On top of a 40 mm piston lies a ring magnet, 38 x 28 x 3 mm, round a hub that stands 0.2 mm higher. Take the hub's top face as datum. You are to design the piece that traps the magnet, closes the O-ring groove in the hub, which opens upward round a 14 mm stud, and carries a urethane bumper.

The bumper is a ring 34 mm across its wide face and 2.5 mm thick, with sides sloping in at 15 degrees. It must snap in without glue, and it meets a fixed stop 4.5 mm above the datum. A 25 mm rod with a 0.6 mm radius under its shoulder clamps your piece to the hub with about 7.5 kN. In that position a 3 mm air hole in the cylinder wall, centred 1.5 mm above the datum, must stay open. Switches outside sense the magnet. Quantity: 5,000 a year.

The stop at 4.5 mm less the 2.5 mm bumper leaves a floor 2 mm thick. The rod's shoulder sits on the same floor.

Round the floor stands a rim 3.5 mm high. Its inner wall is a dovetail, 34 mm at the floor and 33.2 mm at the mouth, so the bumper snaps in and stands 1 mm proud.

The outside is 37 mm. That covers most of the magnet and leaves a gap of 1.5 mm to the cylinder wall, through which air from the hole gets past. The underside is flat, to close the O-ring's groove.

It is turned from 6061-T6 bar, since steel here would draw the magnet's field away from the switches, and given a thin conversion coat. A 0.6 mm chamfer at the 14 mm bore clears the radius under the rod's shoulder.

CAD program (build123d, mm):

```python
"""Magnet plate. Closes the magnet's groove and carries the upper bumper."""

from math import radians, tan
from build123d import *

EDGE = 0.3
STUD_D = 14
ROOT_R = 0.6
SKIRT_D = 37
PLATE_T = 3.5
BUMPER_D = 34
BUMPER_SUNK = 1.5
DOVETAIL = 15
DOVETAIL_MOUTH = BUMPER_D - 2 * BUMPER_SUNK * tan(radians(DOVETAIL))


def half_section(*corners):
    """The half section of a round piece about Z, from its corners as (diameter, z)."""
    with BuildSketch(Plane.XZ) as section:
        with BuildLine():
            Polyline([(d / 2, z) for d, z in corners], close=True)
        make_face()
    return section.sketch


def rims(part, *places):
    """The circular edges about Z at the given (diameter, z)."""
    circles = part.edges().filter_by(GeomType.CIRCLE)
    return [e for e in circles for d, z in places if abs(e.radius - d / 2) < 1e-4 and (e.arc_center - Vector(0, 0, z)).length < 1e-4]


floor = PLATE_T - BUMPER_SUNK
with BuildPart() as plate:
    revolve(half_section(
        (STUD_D, 0), (SKIRT_D, 0), (SKIRT_D, PLATE_T), (DOVETAIL_MOUTH, PLATE_T), (BUMPER_D, floor), (STUD_D, floor),
    ), Axis.Z)
    chamfer(rims(plate, (SKIRT_D, 0), (SKIRT_D, PLATE_T)), EDGE)
    chamfer(rims(plate, (STUD_D, floor)), ROOT_R)

result = plate.part
```
